Please close the outer end of a greased bearing hub at a robot's elbow, round a hollow shaft that sticks out of it. Count from the hub's face, outward positive. The hub has a 100 mm bore and ten M6 threads on a 120 mm circle. In the bore, a lock nut of 75 mm diameter reaches to +2 mm. The nut's 55 mm thread on the shaft ends at +3 mm. From there the shaft has a ground 50 mm land and ends at +16 mm; a 50 × 68 × 8 mm lip seal has to run on it. The shaft swings up to 136° against the hub, slowly. Cables leave the shaft's end and turn sideways across the outside of this piece, under a cover with a free radius of 77 mm. There is carton dust all round. No bearing load reaches the piece. 1,000 a year.

The job is to hold a seal concentric with a shaft, so a turned disc with a spigot does it. I take a sawn slice of S235 and black it; at this volume a casting would need the same turning anyway.

The spigot is 99.8 mm across and 7 mm long, and centres the cap in the hub's bore. Inside, a 90 mm recess runs to 4 mm above the hub's face and clears the lock nut by 2 mm and the end of the shaft's thread by 1 mm. Then comes a 2 mm lip with a 54 mm hole, against which the seal stops, and an 8 mm deep seat of 68 mm. Together that makes the cap 14 mm thick, so the shaft's end stands 2 mm proud and the seal stays on its land.

The outside is 141 mm, which leaves 6.5 mm to the cover. All ten screw holes are countersunk, because cables lie across this face and would rub on raised heads.

The part in FreeCAD (millimetres):

```python
"""Hub cap."""

import math
import FreeCAD as App
import Part
from FreeCAD import Vector


def polar(r, angle):
    return r * math.cos(math.radians(angle)), r * math.sin(math.radians(angle))


def ring(r, count, start=0):
    return [polar(r, start + 360 * k / count) for k in range(count)]


LEAD = 0.8
CLEAR = 6.6
SINK = 2.24  # ISO 10642 head, in diameters
BEARING_OD, BEARING_ABUT = 100, 90
EYE_SPIGOT = 7
SEAL = (50, 68, 8)
EYE_R = 72
SCREW, SCREWS, SCREW_R = 6, 10, 60
HUB_CAP_T, HUB_CAP_FLOOR = 14, 4


def spun(points):
    """A solid of revolution about z from (radius, z) corners."""
    corners = [Vector(r, 0, z) for r, z in points]
    face = Part.Face(Part.makePolygon(corners + corners[:1]))
    return face.revolve(Vector(0, 0, 0), Vector(0, 0, 1), 360)


def turned(corners):
    """A turned piece from the (radius, z) corners of its half section, anticlockwise, with a lead-in on each open edge."""
    points = []
    for before, (r, z), after in zip(corners[-1:] + corners[:-1], corners, corners[1:] + corners[:1]):
        a, b = (Vector(p[0] - r, p[1] - z, 0) for p in (before, after))
        if b.cross(a).z > 0:
            lead = min(LEAD, 0.3 * a.Length, 0.3 * b.Length)
            points += [(r + v.x * lead / v.Length, z + v.y * lead / v.Length) for v in (a, b)]
        else:
            points.append((r, z))
    return spun(points)


# A cap whose spigot enters a bearing's seat. It lies on z = 0, is recessed up to floor, and holds a seal.
spigot_r = (BEARING_OD - 0.2) / 2
cap_r = EYE_R - 1.5
recess_r = BEARING_ABUT / 2
bore_r = (SEAL[0] + 4) / 2
seal_r = SEAL[1] / 2
seal_z = HUB_CAP_T - SEAL[2]
cap = turned([
    (spigot_r, -EYE_SPIGOT),
    (spigot_r, 0),
    (cap_r, 0),
    (cap_r, HUB_CAP_T),
    (seal_r, HUB_CAP_T),
    (seal_r, seal_z),
    (bore_r, seal_z),
    (bore_r, HUB_CAP_FLOOR),
    (recess_r, HUB_CAP_FLOOR),
    (recess_r, -EYE_SPIGOT),
])

# Countersunk screw holes
r = CLEAR / 2
sink_r = round(SINK * SCREW, 2) / 2
depth = HUB_CAP_T + 0.5
hole = spun([(0, 0), (0, -depth), (r, -depth), (r, r - sink_r), (sink_r, 0)])
holes = [hole.translated(Vector(x, y, HUB_CAP_T)) for x, y in ring(SCREW_R, SCREWS, 180 / SCREWS)]

result = cap.cut(holes)
Part.show(result)
```
